- Foot of a table-top robot arm. It carries the whole arm and lets in its supply cable. 800 a year.
- Datum: table face z = 0 on the arm's vertical axis; x right, y back.
- Table: four M6 bolts on a 112 mm circle, at 45° to x, put in from above; two 5 mm dowels on that circle, on x.
- The first joint's output rests on the base at z = 62, facing down. It has a 20 mm nose 3 mm long, ten M4 threads on a 32 mm circle and a 2.5 mm dowel. The screws come from below, over a 42 mm washer ring.
- Above z = 62 the joint's 78 mm body turns; above z = 105, an 86 mm column.
- Back: M16 × 1.5 plug on a face at y = 54, z = 30, tightened with a 19 mm spanner.
- Underneath: a 92 mm cover plate, 1.5 mm thick, on four M3 screws on an 83 mm circle, on x and y; its sponge ring is 74 mm inside, of 1.5 mm cord.
- Under the joint's seat a P-clip holds the cable, with an M2.5 screw at x = -6.5, y = -26.5.
- Top edge: a silicone ring, 86 mm outside, in an 84 mm groove from z = 102.5 up.
- Worst load: 101 N m, twisting or tilting.
- Within a 150 mm circle. Splashproof; cables are fitted from below.

The foot must spread to its bolts while the top stays as slim as the column, so the base is a bell, 135 mm across near the table and 86 just below the seam. Its room is wider than its 74 mm mouth. That calls for a sand core, and A356 in a gravity die takes one. The walls round that room are about 4 mm.

A 5 mm web at z = 57 to 62 carries the joint, with a flat milled beneath for the washer ring. Above it a 79 mm bore clears the turning body by 0.5 mm a side.

Four wells open upward through the flare, 15 mm wide and 13 at their floors, so M6 heads and a key go in from above. The bolts stand 79 mm apart, so 101 N m of tilt pulls about 101 / (2 × 0.079) = 640 N on each of two, or 101 / 0.112 = 900 N on one if it tilts along a diagonal.

The plug has a 29 mm spot face for the spanner. A recess 3.5 mm deep underneath takes a cover plate and its sponge seal.

The part in OpenSCAD (millimetres):

```openscad
// Base.

$fn = 96;
eps = 0.01;

STOCK = 1;  // left on castings for machining
LEAD_IN = 0.5;
DRILL_POINT = 118;
BASE_SEAM = 105;
BASE_FLARE = [[67.5, 8], [64.5, 22], [58, 37], [50.7, 52], [45.3, 67], [43.5, 83]];  // radius, height
FLARE_TANGENTS = [[-0.0537, 1.07395], [-0.329, 0.93077], [-0.43994, 0.88879],
                  [-0.41653, 0.96518], [-0.22112, 0.77607], [-0.05212, 1.73742]];  // along the curve, per mm of chord
FLARE_STEPS = 8;  // facets between two points of the flare
FOOT_D = 126;
FOOT_H = 4;
BASE_WALL = 4;
BASE_FLOOR = 7;
BASE_MOUTH = 74;
BOLT_CIRCLE = 112;
POCKET_D = 15;
POCKET_FLOOR = 14;
POCKET_LIP = 25.5;
PLATE_D = 92;
PLATE_RECESS = 3.5;
PLATE_CIRCLE = 83;
// the socket at the back; its recess takes a 19 mm socket spanner, 26.1 across
INLET_Z = 30;
INLET_FACE = 54;
INLET_SPOT = 29;
COLUMN_D = 86;
BASE_RING = 2.5;
ARM_GAP = 0.25;  // half the running gap at a seam
GROOVE_D = 84;
WEB = 5;
SCREW_FACE = 44;
CORD_ROOM = 1.6;
CORD_SEAT = 1;
P_CLIP_REACH = 6.5;
P_CLIP_AT = 26.5;

// the large module, which the base takes
LARGE_SEAM = 43;  // where the link's seam crosses it
LARGE_COLLAR = 78;
LARGE_NOSE = 20;
LINK_CIRCLE = 32;
LINK_DOWEL = 2.5;

BASE_WEB = BASE_SEAM - LARGE_SEAM;

// hole diameters
M4_CLEAR = 4.5;
M6_CLEAR = 6.6;
TABLE_DOWEL = 5;
PLATE_SCREW = 3;
SOCKET_THREAD = 16;
P_CLIP_SCREW = 2.5;

function bezier(a, b, c, d, t) =
    pow(1 - t, 3) * a + 3 * t * pow(1 - t, 2) * b + 3 * t * t * (1 - t) * c + pow(t, 3) * d;

function flare_point(i, t) =
    let (a = BASE_FLARE[i], b = BASE_FLARE[i + 1], reach = norm(b - a) / 3)
    bezier(a, a + reach * FLARE_TANGENTS[i], b - reach * FLARE_TANGENTS[i + 1], b, t);

flare_curve = [
    for (i = [0 : len(BASE_FLARE) - 2], k = [0 : FLARE_STEPS - 1]) flare_point(i, k / FLARE_STEPS),
    BASE_FLARE[len(BASE_FLARE) - 1]
];

// Children at count places round a circle about z.
module circle_of(diameter, count, z = 0, start = 0) {
    for (k = [0 : count - 1])
        rotate([0, 0, start + 360 * k / count])
            translate([diameter / 2, 0, z])
                children();
}

// Half section of a plain ring or disc about z.
module ring(bore, outside, z0, z1) {
    translate([bore / 2, z0])
        square([(outside - bore) / 2, z1 - z0]);
}

// Half section of a bore about z, with a lead-in at its mouth z0.
module pilot(d, z0, z1) {
    polygon([[0, z0], [d / 2 + LEAD_IN, z0], [d / 2, z0 + LEAD_IN], [d / 2, z1], [0, z1]]);
}

// Half sections of the room in which the base takes the module, and of the pilot of its hub.
module output_seat() {
    translate([0, BASE_SEAM])
        mirror([0, 1]) {
            pilot(LARGE_COLLAR + 1, ARM_GAP, LARGE_SEAM);
            pilot(LARGE_NOSE, LARGE_SEAM, LARGE_SEAM + WEB + 2);
        }
}

// Half section of the bell.
module base_flare(inset = 0) {
    top = BASE_SEAM - ARM_GAP + STOCK;
    polygon(concat(
        [for (p = flare_curve) [p[0] - inset, p[1]]],
        [
            [COLUMN_D / 2 - 0.1 - inset, top],
            [0, top],
            [0, -STOCK],
            [FOOT_D / 2 - inset, -STOCK],
            [FOOT_D / 2 + 0.5 - inset, FOOT_H],
            [BASE_FLARE[0][0] - inset - 0.3, FOOT_H]
        ]
    ));
}

module base_skin() {
    rotate_extrude($fn = 180)
        difference() {
            base_flare();
            ring(0, 2 * FOOT_D, -5, 0);
            ring(0, PLATE_D + 0.6, -5, PLATE_RECESS);
            ring(0, BASE_MOUTH + 2 * CORD_ROOM, -5, PLATE_RECESS + CORD_SEAT);
            ring(0, BASE_MOUTH, -5, 20);
            ring(0, SCREW_FACE, 30, BASE_WEB - WEB);
            output_seat();
            ring(0, FOOT_D, BASE_SEAM - ARM_GAP, BASE_SEAM + 5);
            ring(GROOVE_D, FOOT_D, BASE_SEAM - BASE_RING, BASE_SEAM + 5);
        }
}

module base_room() {
    under = BASE_WEB - WEB - STOCK;
    difference() {
        rotate_extrude($fn = 180)
            intersection() {
                base_flare(BASE_WALL);
                ring(0, 2 * FOOT_D, BASE_FLOOR + 2, under);
            }
        // walls round the bolt pockets
        circle_of(BOLT_CIRCLE + 2, 4, 0, 45)
            cylinder(r = POCKET_D / 2 + BASE_WALL + 1.5, h = BASE_WEB);
        // pad behind the socket
        translate([-(INLET_SPOT + 6) / 2, INLET_FACE + 3 - 10, 0])
            cube([INLET_SPOT + 6, 20, BASE_WEB]);
    }
}

// A reamed blind hole up from z = 0, with the drill's point.
module table_dowel() {
    drill_d = TABLE_DOWEL - 0.2;
    depth = 5;
    drill_depth = depth + 0.8;
    point = drill_d / 2 / tan(DRILL_POINT / 2);
    rotate_extrude()
        polygon([
            [0, -0.3],
            [TABLE_DOWEL / 2, -0.3],
            [TABLE_DOWEL / 2, depth],
            [drill_d / 2, depth],
            [drill_d / 2, drill_depth],
            [0, drill_depth + point]
        ]);
}

module base_holes() {
    // output screws
    circle_of(LINK_CIRCLE, 10, BASE_WEB - WEB - eps, 18)
        cylinder(d = M4_CLEAR, h = WEB + 0.3);

    // dowel hole
    translate([LINK_CIRCLE / 2, 0, BASE_WEB - WEB - eps])
        cylinder(d = LINK_DOWEL + 0.1, h = WEB + 0.3);

    // table bolts
    circle_of(BOLT_CIRCLE, 4, -0.3, 45)
        cylinder(d = M6_CLEAR, h = POCKET_FLOOR + 1.3);

    // table dowels
    circle_of(BOLT_CIRCLE, 2)
        table_dowel();

    // plate screws
    circle_of(PLATE_CIRCLE, 4, PLATE_RECESS - 0.3)
        cylinder(d = PLATE_SCREW, h = BASE_FLOOR + 2 - PLATE_RECESS + 0.3 + eps);

    // socket thread
    translate([0, INLET_FACE + 0.3, INLET_Z])
        rotate([90, 0, 0])
            cylinder(d = SOCKET_THREAD, h = 7.3 + eps);

    // bolt pockets
    circle_of(BOLT_CIRCLE, 4, 0, 45) {
        translate([0, 0, POCKET_FLOOR])
            cylinder(d = POCKET_D - 2, h = BASE_WEB - POCKET_FLOOR);
        translate([0, 0, POCKET_LIP])
            cylinder(d = POCKET_D, h = BASE_WEB - POCKET_LIP + 0.3);
    }

    // P-clip screw; its thread locker seals it
    translate([-P_CLIP_REACH, -P_CLIP_AT, BASE_WEB - WEB - STOCK - eps])
        cylinder(d = P_CLIP_SCREW, h = WEB + STOCK + 0.3);
}

difference() {
    base_skin();
    base_room();
    translate([0, INLET_FACE, INLET_Z])
        rotate([-90, 0, 0])
            cylinder(d = INLET_SPOT, h = 20);
    base_holes();
}
```
